This is the housing of a small bevel-gear differential. It turns with the final drive wheel and drives the bevel gears through a cross pin. Datum: the point where the bevel gears' axes cross; plus is toward the drive wheel.

- The drive wheel's flat face seats at +29 mm. Its 58.14 mm spigot reaches in to +26 mm. Six M6 screws come through it on an 82 mm circle and reach to +21 mm.
- Bevel gears: their backs need 26 mm along the axle and a 29 mm radius across it.
- Cross pin: 10 mm diameter, 70 mm long, through the datum.
- At the minus end a 6005 bearing (25 mm bore, 12 mm wide) sits from -34 to -46 mm, and a 17 mm half shaft passes through.
- The surrounding case leaves 50 mm radius at +19 mm, narrowing to 41 mm at -33 mm; beyond +19 mm it is wider.

The worst torque is 193 N m, from the parking brake. It runs in oil; 100 a year.

A cup with a journal at one end and a flange at the other would waste much bar, so it is sand cast in ductile iron and turned where it fits something.

The 58.2 mm bore centres the drive wheel's spigot and clears the bevel gears. The floor is 5 mm thick, and behind it a 32 mm shoulder and a 25.01 mm journal take the bearing. A 17.08 mm bore passes the half shaft. The 96 mm flange has six M6 threads on an 82 mm circle for the drive wheel: 193 N m is 785 N a screw, well within what friction holds.

The body is 75 mm outside, a wall of 8.4 mm. The cross pin presses on it with about 3 kN at each end, 193 / (2 x 0.0325), over some 5 x 10 mm: 60 MPa. A 72 mm groove over the pin's ends takes a circlip that keeps the 70 mm pin in. Two 12 mm holes at right angles to the pin let oil reach the gears.

The model, in FreeCAD:

```python
"""Carrier. It turns about z, with plus toward the drive wheel; the brief's datum, where the bevel gears' axes cross, is at z = -19 (APEX_Z)."""

import FreeCAD as App
import Part
from FreeCAD import Vector
from math import cos, hypot, radians, sin

TIGHT = 0.005  # on the radius of a shaft in a ball bearing (k5)
FINAL_Z = (10, 28)
SEAT_Z = 53
APEX_Z = -19
BEVEL_BACK = 26
CARRIER_BORE = 58.2
CARRIER_D = 75
CARRIER_PCD = 82
CROSS_PIN_D = 10
OIL_HOLE_D = 12
CIRCLIP_GROOVE = (72, 2.65)
SHAFT_D = 17


def polar(radius, angle, centre=(0, 0)):
    return centre[0] + radius * cos(radians(angle)), centre[1] + radius * sin(radians(angle))


def bolt_circle(diameter, count, start=0):
    return [polar(diameter / 2, start + 360 * k / count) for k in range(count)]


def chamfered(profile):
    """The corners of a closed profile; a third number at a corner is its chamfer."""
    points = []
    for before, here, after in zip(profile[-1:] + profile[:-1], profile, profile[1:] + profile[:1]):
        if len(here) == 2:
            points.append(here)
            continue
        for other in (before, after):
            share = here[2] / hypot(other[0] - here[0], other[1] - here[1])
            points.append((here[0] + (other[0] - here[0]) * share, here[1] + (other[1] - here[1]) * share))
    return points


def half_section(profile):
    """The face that a round piece is revolved from: (radius, z) corners."""
    points = [Vector(r, 0, z) for r, z in chamfered(profile)]
    return Part.Face(Part.makePolygon(points + points[:1]))


def turned(profile):
    """The round piece with this half section."""
    piece = half_section(profile).revolve(Vector(0, 0, 0), Vector(0, 0, 1), 360)
    return Part.makeSolid(piece.Shells[0])


def ring(bore, outside, z0, z1):
    """The profile of a plain ring."""
    return [(bore / 2, z0), (outside / 2, z0), (outside / 2, z1), (bore / 2, z1)]


JOURNAL_BORE = SHAFT_D / 2 + 0.04
CUP_FLOOR = APEX_Z - BEVEL_BACK
CARRIER_FLANGE_Z = FINAL_Z[0] - 8
CARRIER = [
    (JOURNAL_BORE, -SEAT_Z - 12, 0.5), (12.5 + TIGHT, -SEAT_Z - 12, 0.5), (12.5 + TIGHT, -SEAT_Z), (16, -SEAT_Z), (16, CUP_FLOOR - 5), (CARRIER_D / 2, CUP_FLOOR - 5, 3), (CARRIER_D / 2, CARRIER_FLANGE_Z),
    (48, CARRIER_FLANGE_Z, 0.5), (48, FINAL_Z[0], 0.5), (CARRIER_BORE / 2, FINAL_Z[0], 0.5), (CARRIER_BORE / 2, CUP_FLOOR), (JOURNAL_BORE, CUP_FLOOR, 0.5),
]
CARRIER_SCREWS = bolt_circle(CARRIER_PCD, 6, 30)

carrier = turned(CARRIER)
for x, y in CARRIER_SCREWS:
    carrier = carrier.cut(Part.makeCylinder(3, 10, Vector(x, y, CARRIER_FLANGE_Z - 1)))  # M6

length = CARRIER_D + 2
carrier = carrier.cut(Part.makeCylinder(CROSS_PIN_D / 2, length, Vector(-length / 2, 0, APEX_Z), Vector(1, 0, 0)))
carrier = carrier.cut(Part.makeCylinder(OIL_HOLE_D / 2, length, Vector(0, -length / 2, APEX_Z), Vector(0, 1, 0)))
carrier = carrier.cut(turned(ring(CIRCLIP_GROOVE[0], CARRIER_D + 2, APEX_Z - CIRCLIP_GROOVE[1] / 2, APEX_Z + CIRCLIP_GROOVE[1] / 2)))

result = carrier.removeSplitter()
Part.show(result)
```
